This corner upright of an outdoor charger cabinet joins a side wall to the doorway and carries the hinges of a 40 kg door; 1,000 are needed a year. Measured from the uncut corner of the 910 mm square body, the 2 mm side wall starts 90 mm back, the corner is cut by 90 mm, the door's edge lies 103 mm across, its 8 mm sponge seal lies on a 2 mm skin with its middle 126 mm across, and the hinge axis is 111 mm across and 8 mm in. In heights from the ground, floor and ceiling meet the post at 103 and 1875 mm, a sill and a header 41 mm high continue the sealing edge, and the corner face takes a 104 x 156 mm holster at 804 (M5 studs at 76 x 182), a cable hook at 977 (two M6 studs 60 apart, 300 N) and a 24 x 296 mm light at 1286 (M4 studs 320 apart).

Wall joint, corner face, door jamb and sealing edge can all be one folded sheet, which leaves no upright seam beside the door to leak. We laser-cut 2 mm galvanised steel and fold it five times on the brake.

A 40 mm leg laps behind the side wall for welding. The jamb stands 3 mm clear of the door's edge. Behind it a gutter 24 mm deep catches water and gives the hinge leaves a floor to be welded to. Its lip ends 7.5 mm behind the outer face, so it presses 2.5 mm into the 8 mm sponge, a 31% squeeze.

The lip is cut away over the last 41 mm at both ends, where sill and header carry it on. The holster opening leaves 7 mm or more to the start of each fold of the corner face. All openings are cut in the flat blank.

CAD program (CadQuery, mm):

```python
"""Hinge post. Corner face, door jamb and gutter lip in one fold; the origin is the uncut corner of the square, at the post's foot, 103 mm above the ground."""

import math
import cadquery as cq

WIDTH, CUT = 910, 90  # square body with cut corners
HALF = WIDTH / 2
SHEET = 2
STOUT = 3
PLINTH_H = 100
BODY_TOP = 1878
WALL_Z0, WALL_Z1 = PLINTH_H + STOUT, BODY_TOP - STOUT
WALL_H = WALL_Z1 - WALL_Z0
POST_LAP = 40  # a post's leg behind the side wall
JAMB, GUTTER, OPENING, LIP_BACK = 355, 24, 328, 7.5  # gutter round each door
SILL_H = 41
LIGHT_Z = 1286
LIGHT_L = 296
LIGHT_W = 24
LIGHT_STUDS = 320
HOOK_Z = 963
HOOK_STUDS = 60
HOOK_STUD_UP = 14
HOLSTER_Z, HOLSTER_W, HOLSTER_H, HOLSTER_STUDS = 804, 104, 156, (76, 182)


def drill(spots, d, plane, reach):
    """Round holes square to the plane, as far as reach to both sides of it."""
    return cq.Workplane(plane).pushPoints(spots).circle(d / 2).extrude(reach, both=True)


def window(z, w, h, r, plane, reach):
    """Rectangular opening square to the plane."""
    return cq.Workplane(plane).center(0, z).rect(w, h).extrude(reach, both=True).edges("|(1,1,0)").fillet(r)


# clinch studs, flush under the coat
HOLSTER_SPOTS = [(x * HOLSTER_STUDS[0] / 2, HOLSTER_Z + y * HOLSTER_STUDS[1] / 2) for x in (-1, 1) for y in (-1, 1)]
LIGHT_SPOTS = [(0, LIGHT_Z + s * LIGHT_STUDS / 2) for s in (-1, 1)]

jamb, lip = HALF - JAMB, HALF - OPENING - SHEET
face = cq.Plane(origin=(CUT / 2, CUT / 2, -WALL_Z0), xDir=(1, -1, 0), normal=(-1, -1, 0))

# sharp corners of the two faces of the folded sheet
skew = SHEET * math.sqrt(2)
front = [(SHEET, CUT - SHEET), (CUT, 0), (jamb, 0), (jamb, GUTTER), (lip, GUTTER)]
back = [
    (2 * SHEET, CUT - 2 * SHEET + skew),
    (CUT - SHEET + skew, SHEET),
    (jamb - SHEET, SHEET),
    (jamb - SHEET, GUTTER + SHEET),
    (lip + SHEET, GUTTER + SHEET),
]
section = (
    [(SHEET, CUT + POST_LAP)]
    + front
    + [(lip, LIP_BACK), (lip + SHEET, LIP_BACK)]
    + back[::-1]
    + [(2 * SHEET, CUT + POST_LAP)]
)
post = cq.Workplane("XY").polyline(section).close().extrude(WALL_H)

# inside radius of each bend is one sheet, outside radius two
for r, bends in ((SHEET, back[:3] + front[3:]), (2 * SHEET, front[:3] + back[3:])):
    for x, y in bends:
        post = post.edges(cq.selectors.NearestToPointSelector((x, y, WALL_H / 2))).fillet(r)

for z in (0, WALL_H - SILL_H):  # sill and header carry the lip on
    post = post.cut(
        cq.Workplane("XY", origin=(lip - SHEET, 0, z)).box(3 * SHEET, 2 * GUTTER, SILL_H, centered=False)
    )

post = (
    post.cut(window(HOLSTER_Z, HOLSTER_W, HOLSTER_H, 4, face, 3))
    .cut(window(LIGHT_Z, LIGHT_W + 0.6, LIGHT_L + 0.6, LIGHT_W / 2, face, 3))
    .cut(drill([(s * HOOK_STUDS / 2, HOOK_Z + HOOK_STUD_UP) for s in (-1, 1)], 8, face, 3))
    .cut(drill(HOLSTER_SPOTS, 5, face, 3))
    .cut(drill(LIGHT_SPOTS, 4, face, 3))
)

result = post
```
